- Joins a drawer beam to the top rail at the rear of a robot's frame, and helps to hold the drawer's drive or its limit sensors.
- Datum: underside of the drawer beam. The post stands against the outer side of beam and rail, whose faces are in one plane.
- Beam: 60 mm high, with 8 mm slots 15 and 45 mm above the datum.
- Top rail: 30 mm high, with its slot 307 mm above the datum.
- A plate on 20 mm spacers fastens to the post's inner face, 85 and 160 mm up. It is shared with a second post 73 mm behind.
- A gearmotor 40 mm wide sits between the two posts.
- Loads: 140 N fore and aft at 123 mm up, and about 50 N of weight from above.
- Yearly need: six.

Width is the first limit. The neighbouring post is 73 mm away and the gearmotor is 40 wide; a 30 mm post leaves 43 between them. Slotted 6063-T6 profile also lets the plate be set up and down until the drive meshes.

The post is sawn to 322 mm, from the beam's underside to the top of the rail. Held at both, it sees 140 x 93 x 184 / 277 = 8,600 N mm at most if it takes the drive's thrust alone, which is only a few MPa.

Three 6.6 mm holes, at 15, 45 and 307, take M6 screws into nuts in the neighbours' slots. Two of them in the beam stop the post from turning. The heads sink 9 mm into 14 mm counterbores and bear on the core, leaving 21 mm to clamp. The ends need no thread. Left and right posts are the same piece, anodised.

CAD program (CadQuery, mm):

```python
"""Rear post."""

import cadquery as cq

SLOT = {30: (8.2, 2.2, 16.5, 5.3, 9, 6.8, 8, 9, 14)}
FRAME = 30
BEAM_Z, TOP_Z = 750, 1027
FRAME_TOP = TOP_Z + FRAME / 2
BEAM_LOW = BEAM_Z - FRAME
BEAM_SLOTS = (BEAM_Z - FRAME / 2, BEAM_Z + FRAME / 2)
CLEAR = {6: 6.6}


def profile(size, length):
    """Slotted aluminium profile, slot 8 at 30 mm."""
    opening, lip, wide, straight, deep, core, *_ = SLOT[size]
    h = size / 2
    half = [(h + 1, opening / 2), (h - lip, opening / 2), (h - lip, wide / 2), (h - straight, wide / 2), (h - deep, wide / 2 - deep + straight)]
    groove = cq.Workplane("XY").polyline([(x, -y) for x, y in half[::-1]] + half).close().extrude(length)
    body = (
        cq.Workplane("XY")
        .box(size, size, length, centered=(True, True, False))
        .edges("|Z").fillet(size / 15)
        .faces(">Z").workplane().hole(core)
        .faces(">Z").workplane().rarray(size - 7, size - 7, 2, 2).hole(2 * 1.8)
    )
    for a in (0, 90, 180, 270):
        body = body.cut(groove.rotate((0, 0, 0), (0, 0, 1), a))
    return body


screws = [z - BEAM_LOW for z in (*BEAM_SLOTS, TOP_Z)]

result = (
    profile(FRAME, FRAME_TOP - BEAM_LOW)
    .copyWorkplane(cq.Workplane("YZ", origin=(FRAME / 2, 0, 0)))
    .pushPoints([(0, z) for z in screws])
    .cboreHole(CLEAR[6], SLOT[FRAME][8], SLOT[FRAME][4])
)
```
